Purpose: to press a 3 mm rubber wiper evenly against the back of a curved metal carrier on a floor-drying robot, so that no air leaks in behind it between the bolts.

Interfaces, with heights from the floor:
- The wiper's outer face is an arc of radius 344.7 mm; the carrier behind it covers 84°, from 24 to 49.4 mm high.
- Six M5 bolts come through radially at 33 mm, at 5.5°, 22° and 38° each side of the middle. Each takes a knurled nut with a foot of 10 mm, tightened by hand.
- The wiper must stay free to bend below 24 mm.
- A plate overhangs the middle at 49.4 mm.

The user takes the piece off whenever the wiper is changed. It is always wet with dirty water and detergent. 1,500 are needed a year.

Hand-tight nuts press only on 10 mm spots, up to about 100 mm apart along the arc. A strip has to spread that force, yet follow the curve. Stainless 304 of 1.52 mm suits: it stands the dirty water, and it is thin enough to roll easily to the radius.

The strip is laser cut flat, about 506 mm long, deburred, then rolled and passivated. It covers the carrier's full 84°, so the last bolt has only 4°, or 24 mm, of strip beyond it.

Square corners and sharp edges would cut the user's wet hands, and a sharp lower edge would cut the rubber that bends against it. So the four corners are rounded to 3 mm, and all edges, those of the holes too, are broken by about 0.3 mm while the strip is still flat.

It is 20 mm high. The lower edge lies level with the carrier's underside at 24 mm, so rubber is gripped right down to where it starts to bend. The upper edge at 44 mm stays 5.4 mm below the plate. Plain 5.5 mm holes are enough, since any setting for height belongs to the wiper.

The model, in FreeCAD:

```python
"""Rear band."""

import math
import FreeCAD as App
import Part
from FreeCAD import Vector

CLEAR = {3: 3.4, 4: 4.5, 5: 5.5, 6: 6.6, 8: 9}  # ISO 273 clearance holes
THIN = 1.52
ARC_X, CARRIER_R, CARRIER, CARRIER_Z, CARRIER_ARC = 20, 329, 25.4, 24, 42
BLADE = 3
BLADE_BOLTS, BLADE_BOLT_Z, BAND_H = (-38, -22, -5.5, 5.5, 22, 38), 33, 20
BAND_CORNER = 3  # the user handles the strip with wet hands


def radial(angle):
    """The outward direction on the squeegee's curve, by its angle from straight astern."""
    return Vector(-math.cos(math.radians(angle)), math.sin(math.radians(angle)), 0)


def on_arc(angle, radius, z):
    """A point of the squeegee's curve, by its angle from straight astern."""
    return Vector(ARC_X, 0, z) + radial(angle) * radius


REAR_BLADE_R = CARRIER_R + CARRIER / 2
radius = REAR_BLADE_R + BLADE
t = THIN
z = CARRIER_Z
height = BAND_H
arc = CARRIER_ARC

inner = Part.Arc(*[on_arc(angle, radius, z) for angle in (-arc, 0, arc)]).toShape()
outer = Part.Arc(*[on_arc(angle, radius + t, z) for angle in (-arc, 0, arc)]).toShape()
start, end = [
    Part.makeLine(on_arc(angle, radius, z), on_arc(angle, radius + t, z))
    for angle in (-arc, arc)
]
profile = Part.Wire([inner, end, outer, start])
strip = Part.Face(profile).extrude(Vector(0, 0, height))

corners = sorted(strip.Edges, key=lambda e: e.Length)[:4]
strip = strip.makeFillet(BAND_CORNER, corners)  # all edges, the holes' too, are also broken by 0.3 before rolling

holes = [
    Part.makeCylinder(
        CLEAR[5] / 2,
        3 * CARRIER,
        on_arc(angle, radius - 1.5 * CARRIER, BLADE_BOLT_Z),
        radial(angle),
    )
    for angle in BLADE_BOLTS
]
strip = strip.cut(holes)

result = strip
Part.show(result)
```
